- Holds a humanoid's shoulder pitch drive out from the side of the chest.
- Origin: shoulder axis at the chest's outer face; x outward, z up, y fore and aft.
- Chest side, 8 mm plate: M5 screws at y = ±24, z = ±32; 5 mm dowels at y = ±12, z = 38.
- Drive: motor flange 72 mm across, x = 23 to 33, with six M4 threads and two 5 mm dowel holes round its rim at x = 27.5. The threads lie every 60° from the horizontal; the dowels lie opposite each other, the lower one 15° to the right of straight down, seen from outside. The gear is outside it. The 52 mm motor reaches inward to x = 7, and its 39 mm cover goes on into the chest's side.
- Motor leads leave downward at x = 10, through a 16 mm bush.
- A hoist bracket stands on top, 50 mm above the axis; from x = 23 outward it reaches down to 41 mm. Its M5 bolt at x = 15.5 pulls up with 3.5 kN.
- Loads: 60 N m drive torque; about 75 N m of bending at the chest.
- Two a year.

A short turned ring in 6061-T6 fits between a round drive and a flat wall. It is 33 mm long, the distance from the chest to the flange's far face.

The two ends need different walls. Over the drive, 80 mm outside leaves 4 mm round the flange. Six countersunk M4 draw the drive in, and two radial dowels take the torque: 60,000 / 72 = 0.83 kN each. At the chest the ring grows to 100 mm. Its 15 mm wall has room for four M5 threads and two dowel holes in the end face. Bending of 75 N m puts 75,000 / (2 x 64) = 0.6 kN on each upper screw.

The same thick wall takes the hoist bracket's bolt, threaded through from the top. The bore behind the flange is 70 mm, so the motor slides past freely and its leads can turn down to the 16 mm window.

The part in CadQuery (millimetres):

```python
"""Shoulder sleeve. Holds the pitch drive by its motor flange, and is bolted and dowelled to the chest's side.
z = 0 is the drive's end, at the brief's x = 33, and z runs inward to the chest. Its y looks down."""

import math
import cadquery as cq

SHOULDER_X = 340
PITCH = {1.6: 0.35, 2: 0.4, 2.5: 0.45, 3: 0.5, 4: 0.7, 5: 0.8}
CLEAR = {1.6: 1.8, 2: 2.4, 2.5: 2.9, 3: 3.4, 4: 4.5, 5: 5.5}
SUNK_HEAD = {3: 6.72, 4: 8.96, 5: 11.2}  # ISO 10642
LEAD_IN = 0.5
DOWEL_LEAD_IN = 0.3
LARGE_SEAT, LARGE_SLEEVE, LARGE_GEAR = 72, 80, 58
RADIAL_M, RADIAL_ANGLES, RADIAL_Z = 4, (60, 120, 240, 300, 0, 180), 5.5
RADIAL_DOWEL, RADIAL_DOWEL_AT = 5, 75
SEAT_L = 10
WINDOW_D = 16
CROSS_PAD = 49
CHEST_X = 200
GUSSET_BOLT = 15.5
SHOULDER_SLEEVE_D = 100
SHOULDER_SLEEVE_NECK = 90
SHOULDER_SCREWS, SHOULDER_DOWELS = (48, 64), ((-12, 38), (12, 38))
SHOULDER_SLEEVE_L, SHOULDER_WINDOW = SHOULDER_X - CROSS_PAD - LARGE_GEAR - CHEST_X, 23


def around(angle, diameter, z):
    """A workplane on a cylinder, looking outward."""
    x, y = math.cos(math.radians(angle)), math.sin(math.radians(angle))
    return cq.Workplane(cq.Plane((x * diameter / 2, y * diameter / 2, z), (-y, x, 0), (x, y, 0)))


length = SHOULDER_SLEEVE_L
r_sleeve, r_neck, r_out = LARGE_SLEEVE / 2, SHOULDER_SLEEVE_NECK / 2, SHOULDER_SLEEVE_D / 2
r_seat, r_bore = LARGE_SEAT / 2, LARGE_SEAT / 2 - 1
seat_end = SEAT_L + 0.5
slope = math.hypot(r_out - r_neck, 2)
step = (r_seat - r_bore) / 3  # the narrow shoulder takes a smaller chamfer

# Half the section, its outside corners broken
sleeve = (
    cq.Workplane("XZ")
    .polyline([
        (r_sleeve - LEAD_IN, 0),
        (r_sleeve, LEAD_IN),
        (r_sleeve, 11.5),
        (r_neck, 11.5),
        (r_out - LEAD_IN * (r_out - r_neck) / slope, 13.5 - LEAD_IN * 2 / slope),
        (r_out, 13.5 + LEAD_IN),
        (r_out, length - LEAD_IN),
        (r_out - LEAD_IN, length),
        (r_bore + LEAD_IN, length),
        (r_bore, length - LEAD_IN),
        (r_bore, seat_end + step),
        (r_bore + step, seat_end),
        (r_seat, seat_end),
        (r_seat, LEAD_IN),
        (r_seat + LEAD_IN, 0),
    ])
    .close()
    .revolve(360, (0, 0), (0, 1))
)

# Blind threads, with the tap drill's run-out under them
chest_face = cq.Workplane("XY", origin=(0, 0, length))
sleeve = sleeve.copyWorkplane(chest_face).rarray(*SHOULDER_SCREWS, 2, 2).hole(5, 10)
sleeve = sleeve.copyWorkplane(chest_face).rarray(*SHOULDER_SCREWS, 2, 2).hole(5 - PITCH[5], 10 + 2 * PITCH[5])

# Reamed, with a lead-in
sleeve = (
    sleeve.copyWorkplane(chest_face)
    .pushPoints([(x, -z) for x, z in SHOULDER_DOWELS])
    .cskHole(5, 5 + 2 * DOWEL_LEAD_IN, 90, 5)
)

# Two fitted dowels take the torque and leave no play; the countersunk screws draw the sleeve on.
through = (LARGE_SLEEVE - LARGE_SEAT) / 2 + 1
for angle in RADIAL_ANGLES:
    sleeve = (
        sleeve.copyWorkplane(around(angle, LARGE_SLEEVE, RADIAL_Z))
        .pushPoints([(0, 0)])
        .cskHole(CLEAR[RADIAL_M], SUNK_HEAD[RADIAL_M], 90, through)
    )
for angle in (RADIAL_DOWEL_AT, RADIAL_DOWEL_AT + 180):
    sleeve = (
        sleeve.copyWorkplane(around(angle, LARGE_SLEEVE, RADIAL_Z))
        .pushPoints([(0, 0)])
        .cskHole(RADIAL_DOWEL, RADIAL_DOWEL + 2 * DOWEL_LEAD_IN, 90, through)
    )

# Lead window on the +y side, through the wall
sleeve = (
    sleeve.copyWorkplane(around(90, SHOULDER_SLEEVE_D, SHOULDER_WINDOW))
    .pushPoints([(0, 0)])
    .hole(WINDOW_D, SHOULDER_SLEEVE_D / 2 - 10)
)

# tapped through the wall, for the hoist bracket's bolt
sleeve = (
    sleeve.copyWorkplane(around(-90, SHOULDER_SLEEVE_D, length - GUSSET_BOLT))
    .pushPoints([(0, 0)])
    .hole(5, SHOULDER_SLEEVE_D / 2)
)

result = sleeve
```
